Three AA cells sit in the seat of a plush toy, in a box that opens downward. The door must keep a toddler out and let a parent in with a screwdriver.

Datum: middle of the box's lower face, x along the cells.

- Cell bay: 56 by 46 mm, centred at x = -3.
- The box's face is 1.6 mm thick. It has two slots, 3.8 by 6.4 mm, centred at x = 29.6, y = ±19.
- An M2.5 nut is trapped at x = -36, y = 0.
- A power switch at x = 35, y = 0 slides 2 mm along y and must stay in reach of a finger with the door shut.
- The surrounding window is 82 by 48 mm.
- A soft flap closes about 5 mm below the face, held by a tape of 44 by 16 mm on the door.
- The cells must stay in after a drop.

One screw is quick for a parent, so the other end has to hold by shape. Two hooks, 6 mm wide, go up through the slots, and the door then slides 1.8 mm until their toes lie over the box's face. They clear it by 0.2 mm, and the toes' tips are relieved so that they find their way. With the hooks 38 mm apart and the screw at the far end, the door is held at three points, and a dropped cell has to bend the plate to get out. That is to be tested.

The plate is flat ABS, 1.6 mm thick, which leaves room for tape and screw head under the flap. At 47.4 mm it is 0.3 mm a side inside the window and covers the bay. The 2.9 mm screw hole lies at x = -36, where the edge bulges out by 1 mm to leave material round it.

I cut a 25 mm wide notch into the hooked edge beside the switch, so a fingertip reaches the lever with the door shut.

The toes reach out past the plate's edge, so the mould's core can stand up under them and no slides are needed.

CAD program (CadQuery, mm):

```python
"""Battery door."""

import cadquery as cq

WALL = 1.6
PLAY = 0.2  # running clearance
CLEAR = 2.9
WINDOW = (82, 48)
POWER_X, DOOR_NOTCH = 35, (15, 25)  # the power switch, and room for a finger beside it
NUT_X = -36
HOOK_X, HOOK_Y, HOOK_W, HOOK_TOE = 29.5, 19, 6, 1.8
DOOR_EDGE = HOOK_X + (WALL + HOOK_TOE) / 2

edge = DOOR_EDGE
notch = (
    cq.Workplane("XY")
    .moveTo(POWER_X, 0)
    .rect(*DOOR_NOTCH)
    .extrude(-WALL)
    .edges("|Z")
    .fillet(1)
)
door = (
    cq.Workplane("XY")
    .moveTo((edge + NUT_X - 2) / 2, 0)
    .rect(edge - NUT_X + 2, WINDOW[1] - 0.6)
    .extrude(-WALL)
    .edges("|Z")
    .fillet(1)
    .union(cq.Workplane("XY").moveTo(NUT_X, 0).circle(3).extrude(-WALL))
    .cut(cq.Workplane("XY").moveTo(NUT_X, 0).circle(CLEAR / 2).extrude(-WALL))
    .cut(notch)
)
for y in (HOOK_Y, -HOOK_Y):
    # hooks: up through the box, then slid over it
    hook = (
        cq.Workplane("XZ", origin=(0, y, 0))
        .polyline([
            (edge - WALL, 0),
            (edge, 0),
            (edge, WALL + PLAY),
            (edge + HOOK_TOE - 0.4, WALL + PLAY),
            (edge + HOOK_TOE, WALL + 0.5),
            (edge + HOOK_TOE, 3.2),
            (edge - WALL, 3.2),
        ])
        .close()
        .extrude(HOOK_W / 2, both=True)
    )
    door = door.union(hook)

result = door
```
